- The tilting hand of a robot: carries the turning tool flange and holds its bevel gears in grease.
- Datum: where the tilt axis (y) and tool axis (x, forward) cross.
- Tilt hub: face at y = −48, spigot 39.98 mm, eight 5.5 mm holes and two 5 mm dowels on a 50 mm circle. A bevel pinion, 37 mm across, reaches in to y = −24.5.
- Tool bearing: 76 mm outside, 8 wide, from x = 44, with a 0.5 mm shim behind. Its cap has six holes for M4 on an 85 mm circle.
- Bevel wheel: 69.4 mm across, from x = 11.5.
- Behind the wheel, a fixed sleeve, 40 mm across, lets hoses through along x.
- A rubber stop, 13 mm across, 50 mm behind the tilt axis, reaches y = −42. Contact wanted just past ±145°.
- Load 350 N, 146 mm from the tilt axis; 151 N m peak about it.
- Swing radius 76 mm. Coolant outside. 1,500 yearly.

Two crossing bores in one light body suggest a casting. A356 sand-cast and heat-treated to T6 keeps weight off the end of the arm, and the tools pay at this volume.

A drum, 95.5 mm across and 44 long, lies round the tool axis, with a boss to the tilt hub. Its front corner swings at 69 mm. Inside, a 71 mm room clears the bevel wheel by 0.8 mm, and a 76 mm seat holds the bearing. The 5 mm back wall has a 40 mm hole for the sleeve. From the side, a 40 mm bore centres the hub and admits the pinion.

Eight M5 threads and two dowel holes take the tilt torque: 151 / 0.025 / 8 = 755 N each at the peak, without the dowels. Pockets 7 mm deep clear the rubber stop by 1 mm and leave a lug 40 mm wide, which meets it at 148°.

Two M6 ports let grease in and out. A notch at the hub's face marks the zero.

CAD program (CadQuery, mm):

```python
"""Tilting housing."""

import math
import cadquery as cq


def polar(r, angle, centre=(0, 0)):
    return centre[0] + r * math.cos(math.radians(angle)), centre[1] + r * math.sin(math.radians(angle))


def bolt_circle(d, count, first=0.0, centre=(0, 0)):
    return [polar(d / 2, first + 360 * k / count, centre) for k in range(count)]


PITCH = {4: 0.7, 5: 0.8, 6: 1}
LEAD_IN = 0.5  # width, at 45 degrees


def tap(body, plane, places, m, depth):
    """Tapped holes, with the drill two pitches deeper than the thread."""
    return body.copyWorkplane(plane).pushPoints(places).cboreHole(m - PITCH[m], m, depth, depth + 2 * PITCH[m])


EASY = 0.02
SHIM = 0.5
DOWEL_D = 5  # ISO 2338
BEARING_D = 76  # RA6008
WRIST_ROOM_D = 72
CAP_PCD = 85
WRIST_SCREWS = bolt_circle(CAP_PCD, 6)
J5_BUFFER = (13, 7)
J5_LUG_HALF = 20
TILT_D = 96
TILT_X = (6, 50)
TILT_FACE = -48
HUB_PILOT = 40
HUB_PCD = 50
HUB_SCREWS = bolt_circle(HUB_PCD, 8, -22.5)
HUB_DOWELS = bolt_circle(HUB_PCD, 2, 90)
TILT_BOSS = [(-33, -32.5), (TILT_X[1], -34.5), (TILT_X[1], 34.5), (-33, 32.5)]
PORT_M, PORT_FACE = 6, 12
LINER_D = 40
CROWN_X = (15.6, 44)
ZERO_MARK = 247.5  # where the witness notch lies

x0, x1 = TILT_X
front = cq.Workplane("YZ", origin=(x1, 0, 0))
side = cq.Workplane("XZ", origin=(0, TILT_FACE, 0))


def boss_top(x):
    return -LINER_D / 2 - 0.3 + 0.02 * (x - x0)


# boss towards the hub, with a slightly sloping top
above = (
    cq.Workplane("XY")
    .polyline([(-40, boss_top(-40)), (60, boss_top(60)), (60, 0), (-40, 0)])
    .close()
    .extrude(50, both=True)
)
boss = (
    side.polyline(TILT_BOSS).close().extrude(TILT_FACE + 15)
    .edges("|Y and <X").fillet(32)
    .cut(above)
    .faces(">Y").edges("not >X").fillet(8)
)

# round shell about the x axis
section = (
    cq.Sketch()
    .polygon([(x0, 0), (x0, 39), (x0 + 10, TILT_D / 2 - 1.25), (x1, TILT_D / 2 - 0.25), (x1, 0), (x0, 0)])
    .vertices(cq.selectors.NearestToPointSelector((x0, 39, 0)))
    .fillet(4)
    .reset()
    .vertices(cq.selectors.NearestToPointSelector((x0 + 10, TILT_D / 2 - 1.25, 0)))
    .fillet(10)
    .reset()
)
shell = cq.Workplane("XY").placeSketch(section).revolve(360, (0, 0, 0), (1, 0, 0))
housing = boss.union(shell)

# wrist room, with the seats of the bearing and the liner
room_floor = x0 + 5
seat_floor = CROWN_X[1] - SHIM
room = (
    cq.Workplane("XY")
    .polyline([
        (x0 - 1, 0),
        (x0 - 1, LINER_D / 2),
        (room_floor - LEAD_IN, LINER_D / 2),
        (room_floor, LINER_D / 2 + LEAD_IN),
        (room_floor, (WRIST_ROOM_D - 1) / 2),
        (seat_floor, (WRIST_ROOM_D - 1) / 2),
        (seat_floor, BEARING_D / 2),
        (x1 - LEAD_IN, BEARING_D / 2),
        (x1, BEARING_D / 2 + LEAD_IN),
        (x1, 0),
    ])
    .close()
    .revolve(360, (0, 0, 0), (1, 0, 0))
)
housing = housing.cut(room)
housing = tap(housing, front, WRIST_SCREWS, 4, 10)

# hub pilot, screws and dowels
housing = (
    housing.copyWorkplane(side)
    .pushPoints([(0, 0)]).cskHole(HUB_PILOT, HUB_PILOT + 2 * LEAD_IN, 90, 24)
    .pushPoints(HUB_SCREWS[:2]).hole(5, 15)
    .pushPoints(HUB_DOWELS).cboreHole(DOWEL_D - 0.2, DOWEL_D + EASY, 9, 10)
)
housing = tap(housing, side, HUB_SCREWS[2:], 5, 14)

# room for the J5 buffers
buffers = (
    cq.Workplane("XZ", origin=(0, TILT_FACE, 0))
    .pushPoints([(42, J5_LUG_HALF + 12), (42, -J5_LUG_HALF - 12)])
    .rect(36, 24)
    .extrude(-J5_BUFFER[1])
    .edges("|Y")
    .fillet(7)
)
housing = housing.cut(buffers)

# grease ports: plane looking out of the port, place, depth to the room
TILT_PORTS = [
    (cq.Workplane("ZY", origin=(-31.5, 0, 0)), (0, -35), 14.5),
    (cq.Workplane("ZX", origin=(0, 45.5, 0)), (0, 26), 12.5),
]
for plane, place, depth in TILT_PORTS:
    housing = (
        housing.copyWorkplane(plane)
        .pushPoints([place]).circle(PORT_FACE / 2).cutBlind(7)
        .pushPoints([place]).cboreHole(PORT_M - PITCH[PORT_M], PORT_M, 8, depth)
    )

# A radial notch. The two of a joint stand in line at its zero, for mastering
witness = (
    cq.Workplane("XZ", origin=(0, TILT_FACE, 0))
    .transformed(rotate=(0, 0, ZERO_MARK))
    .center((31.5 + 39) / 2, 0)
    .rect(39 - 31.5, 3.4)
    .extrude(-6)
    .edges("|Y")
    .fillet(1.65)
)
housing = housing.cut(witness)

result = housing
```
